- 6,000 a year, in coolant and chips.
- Job: carry one CCMT 120408 insert on a boring head and slide 12 mm along +x, from 68 to 92 mm bore.
- Datum, at 68 mm: spin axis x = y = 0; body's ridge z = 0.
- Insert: top face in plane y = 0, corner at x 34, leading edge square to the axis at z 26.5; M5 screw.
- Body: seat falls 14° from the ridge toward −y; groove wall y −7, floor z −7. Below it a track, y −6.5 to −0.5, x −8 to 14, floor z −15, whose ends stop the slide.
- An identical holder, turned 180°, faces it across y = 0.
- M6 × 20 cap screws in the body: x −3.5 and 9, y −12.5, threads from z −4.5; 9 kN each.
- M5 flat-point screw at y −3.5, z −11 pushes +x from x −7.5; up to 5 kN.
- Scale at y −29.25; its 68 mark at x −7.
- Cut: 2,000 N toward −y, 800 N −z, 400 N −x.
- Steel stays inside the bore.

A post, a rib and a peg on a half disc would waste most of a milled block, so I cast it in 42CrMo4, mill the working faces, harden it and grind the slides.

The sole follows the 14 degree seat, and clamping draws the lug to the groove wall. An undercut at the lug's root lets the wheel finish both faces. The inner face stays 0.025 mm short of the centre plane.

The peg is solid with the lug, 9 by 5 mm. At 5 kN, 5 mm below the lug, it bends at about 420 N/mm². It leaves 0.5 mm of overtravel at each end of the track.

A stepped slot, 6.6 and 11 mm wide, passes both screws over the whole travel. Its ledge at z 5.5 sinks the heads 1 mm below the face and leaves 10 mm of screw in the threads.

A sloping rib, 6.8 mm wide, braces the post. Two facets behind the edge keep all steel within a radius of 33.4 mm at the 68 mm setting. The pocket's walls bear over 2.5 mm, and a drilled relief clears the insert's corner.

CAD program (CadQuery, mm):

```python
"""Holder."""

from math import cos, radians, sin, sqrt, tan
import cadquery as cq

BORE_MIN = 68
TIP_LENGTH = 85
RIDGE, ROOF = 58.5, 14  # the two seats fall away from the groove like a roof, and draw each lug to its wall
SCALE_FLAT = 29.25
GROOVE_W = 14
TICK_W = 0.3
INDEX_X, INDEX_L, INDEX_DOT = -7, 5, 0.8
CLAMP_Y = 12.5
ADJUST_Y = 3.5
PEG_L, PEG_W, PEG_H, PEG_R, PEG_FILLET = 9, 5, 8, 1.6, 0.5  # cast on; its flat end bears the 5 kN at which a clamped holder slips
PEG_FACE = -7.5  # where the screw's point meets the peg at the smallest bore
PEG_X = PEG_FACE + PEG_L / 2
HOLDER_GAP = 0.05  # the guide's whole play: it lies between the holders once the lugs are drawn to their walls
LUG_BOTTOM, LEDGE, FACE, POST_TOP = -6, 5.5, 12.5, 25.5
HEEL_X, HEEL_R, HEEL_CENTRE, HEEL_FILLET = -28.5, 33, 1.5, 1.2
NOSE, FLANK, BACK = (33, -5), (29, -13), (14.5, -SCALE_FLAT)  # the two facets that clear the bore behind the edge
END_X, END_RISE, END_BLEND = 30, 8.5, 20
POST_X, RIB_X, RIB_W = 18, 2, 6.8
POST_FILLET, EDGE_FILLET, CORNER_FILLET = 2, 0.8, 0.6
HOLDER_CHAMFER = 0.4  # on the sole's rim, and as the lug's lead-in
SLOT_XS, SLOT_W, COUNTER_W = (-18.5, 12.2), 6.6, 11
UNDERCUT_W, UNDERCUT_DEPTH = 1.5, 1.3  # round-bottomed, along the middle of the corner between sole and lug
CAST_STOCK = 0.8
INSERT_IC, INSERT_T, INSERT_CORNER, INSERT_RELIEF, INSERT_NOSE = 12.7, 4.76, 80, 7, 0.8
INSERT_X = BORE_MIN / 2 - INSERT_NOSE - (INSERT_IC / 2 - INSERT_NOSE) / tan(radians(INSERT_CORNER / 2))
INSERT_Z = TIP_LENGTH - RIDGE - INSERT_IC / 2
CORNER_D, CORNER_AT = 5, 7.6  # relief at the pocket's inner corner, and its distance from the insert's centre
WALL_LAND = 2.5  # the walls bear over this depth; below it they drop square, clear of the insert's bottom edge
SCREW_MOUTH_D = 5.5  # a countersink keeps the first thread under the floor
SCREW_PULL = 0.2  # the thread lies toward that corner, so that the cone draws the insert home
SCREW_D = 5
SLOPE = tan(radians(ROOF))
LUG_W = GROOVE_W / 2
UNDERCUT_TILT = (90 - ROOF) / 2
LUG_ROOT = (-LUG_W, -LUG_W * SLOPE)
FLAT_FRONT = RIDGE - SCALE_FLAT * SLOPE
FAR = 100


def toward_corner(distance):
    """The place (x, z) that lies so far from the insert's centre toward the pocket's inner corner."""
    half = radians(INSERT_CORNER / 2)
    return INSERT_X - distance * cos(half), INSERT_Z - distance * sin(half)


SCREW_X, SCREW_Z = toward_corner(SCREW_PULL)


def holder_casting():
    """The holder's body as cast, with stock on its inner face, flat and end; its underside is only a plain block here, from which the section below cuts sole and lug."""
    s = CAST_STOCK
    flank = cq.Vector(*FLANK)
    back, nose = [cq.Vector(*end) + (cq.Vector(*end) - flank).normalized() * (1.5 * s) for end in (BACK, NOSE)]
    flat = back.y
    bottom = flat * SLOPE - s
    heel_y = -sqrt(HEEL_R**2 - (HEEL_CENTRE - HEEL_X) ** 2)
    heel_end = (HEEL_CENTRE - sqrt(HEEL_R**2 - flat**2), flat)
    heel_middle = (HEEL_CENTRE - HEEL_R * sqrt(0.5), -HEEL_R * sqrt(0.5))
    casting = (
        cq.Workplane("XY", origin=(0, 0, bottom))
        .moveTo(HEEL_X, heel_y)
        .threePointArc(heel_middle, heel_end)
        .lineTo(back.x, back.y)
        .lineTo(*FLANK)
        .lineTo(nose.x, nose.y)
        .lineTo(nose.x, s)
        .lineTo(HEEL_X, s)
        .close()
        .extrude(POST_TOP - bottom)
    )

    # The face beside the post, and the rib that slopes up to the post
    step = (
        cq.Workplane("XY", origin=(POST_X - FAR, -RIB_W - FAR, FACE))
        .box(FAR, FAR, POST_TOP, centered=False)
        .edges("|Z and >X and >Y")
        .fillet(POST_FILLET)
        .faces("<Z")
        .edges()
        .fillet(EDGE_FILLET)
    )
    rib = (
        cq.Workplane("XZ", origin=(0, FAR / 2, 0))
        .polyline([(-FAR, FACE), (RIB_X, FACE), (POST_X - EDGE_FILLET, POST_TOP), (-FAR, POST_TOP)])
        .close()
        .extrude(FAR)
        .edges(cq.selectors.NearestToPointSelector((RIB_X, 0, FACE)))
        .fillet(POST_FILLET)
    )
    casting = casting.cut(step).cut(rib)
    casting = (
        casting.edges("|Z")
        .filter(lambda e: abs(e.Center().x - POST_X) < 0.1)
        .edges("<Y")
        .fillet(CORNER_FILLET)
    )

    # Rounded edges of the heel, the post and the rib
    casting = (
        casting.faces("|Z")
        .faces(">Z[-2]")
        .edges()
        .filter(lambda e: e.Center().x < -18)
        .fillet(HEEL_FILLET)
    )
    return (
        casting.faces()
        .filter(lambda f: f.geomType() == "PLANE" and f.Center().z > FACE + 1 and f.normalAt().z > 0.1)
        .edges()
        .filter(lambda e: e.Center().x < POST_X + 0.1 and e.Center().y < 0.1 - RIB_W)
        .fillet(CORNER_FILLET)
    )


lean = tan(radians(90 - INSERT_CORNER))

# Inner face, lug, sole and index flat; then the end, which follows the insert's side
inner = -HOLDER_GAP / 2
section = (
    cq.Workplane("YZ", origin=(-FAR / 2, 0, 0))
    .polyline([
        (inner, LUG_BOTTOM),
        (inner, FAR),
        (-SCALE_FLAT, FAR),
        (-SCALE_FLAT, -SCALE_FLAT * SLOPE),
        LUG_ROOT,
        (-LUG_W, LUG_BOTTOM),
    ])
    .close()
    .extrude(FAR)
)
end = (
    cq.Workplane("XZ", origin=(0, FAR / 2, 0))
    .polyline([(END_X, -FAR), (FAR, -FAR), (END_X + FAR * lean, END_RISE + FAR), (END_X, END_RISE)])
    .close()
    .extrude(FAR)
    .edges(cq.selectors.NearestToPointSelector((END_X, 0, END_RISE)))
    .fillet(END_BLEND)
)
holder = holder_casting().intersect(section).cut(end)

# The lug's lead-in, the sole's acute edges, and the grinding undercut between the two
lug = holder.faces("<Z").edges("|X")
sole = (
    holder.faces(cq.selectors.ParallelDirSelector(cq.Vector(0, -SLOPE, 1)))
    .edges()
    .filter(lambda e: e.Center().y < -11)
)
holder = holder.newObject(lug.vals() + sole.vals()).chamfer(HOLDER_CHAMFER)
undercut = (
    cq.Workplane("YZ", origin=(-FAR / 2, *LUG_ROOT))
    .transformed(rotate=(0, 0, 90 - UNDERCUT_TILT))
    .center(UNDERCUT_DEPTH - 1.5 * UNDERCUT_W, 0)
    .slot2D(3 * UNDERCUT_W, UNDERCUT_W)
    .extrude(FAR)
)
holder = holder.cut(undercut)

# Stepped slot for the clamp screws
for width, floor in (COUNTER_W, LEDGE), (SLOT_W, -FACE):
    slot = (
        cq.Workplane("XY", origin=(sum(SLOT_XS) / 2, -CLAMP_Y, floor))
        .slot2D(SLOT_XS[1] - SLOT_XS[0] + width, width)
        .extrude(FAR)
    )
    holder = holder.cut(slot)

# Insert pocket, with its corner relief and its M5 thread
x, z = toward_corner(INSERT_IC / 2 / sin(radians(INSERT_CORNER / 2)))
side = 2 * INSERT_IC
pocket = (
    cq.Workplane("XZ")
    .polyline([(x, z), (x + side, z), (x + side + side * lean, z + side), (x + side * lean, z + side)])
    .close()
    .extrude(WALL_LAND, taper=INSERT_RELIEF)
    .faces("<Y")
    .wires()
    .toPending()
    .extrude(INSERT_T - WALL_LAND)
)
relief = cq.Workplane("XZ").moveTo(*toward_corner(CORNER_AT)).circle(CORNER_D / 2).extrude(INSERT_T)
holder = (
    holder.cut(pocket)
    .cut(relief)
    .copyWorkplane(cq.Workplane("ZX", origin=(SCREW_X, -INSERT_T, SCREW_Z)))
    .cskHole(SCREW_D, SCREW_MOUTH_D, 90, depth=SCALE_FLAT)
)

# Index line, a 90 degree vee in the -y flat, with a dot at its end
line = (
    cq.Workplane("XY", origin=(INDEX_X, -SCALE_FLAT, FLAT_FRONT - RIDGE))
    .polygon(4, TICK_W)
    .extrude(INDEX_L)
)
dot = cq.Solid.makeCone(
    INDEX_DOT / 2,
    0,
    INDEX_DOT / 2,
    pnt=cq.Vector(INDEX_X, -SCALE_FLAT, FLAT_FRONT - RIDGE + INDEX_L),
    dir=cq.Vector(0, 1, 0),
)
holder = holder.cut(line).cut(cq.Workplane(obj=dot))

# The driver peg under the lug
peg = (
    cq.Workplane("XY", origin=(PEG_X, -ADJUST_Y, LUG_BOTTOM))
    .rect(PEG_L, PEG_W)
    .extrude(-PEG_H)
    .edges("|Z")
    .fillet(PEG_R)
)
peg_root = cq.selectors.BoxSelector(
    (PEG_X - PEG_L / 2 - 0.1, -ADJUST_Y - PEG_W / 2 - 0.1, LUG_BOTTOM - 0.1),
    (PEG_X + PEG_L / 2 + 0.1, -ADJUST_Y + PEG_W / 2 + 0.1, LUG_BOTTOM + 0.1),
)
result = holder.union(peg).edges(peg_root).fillet(PEG_FILLET)
```
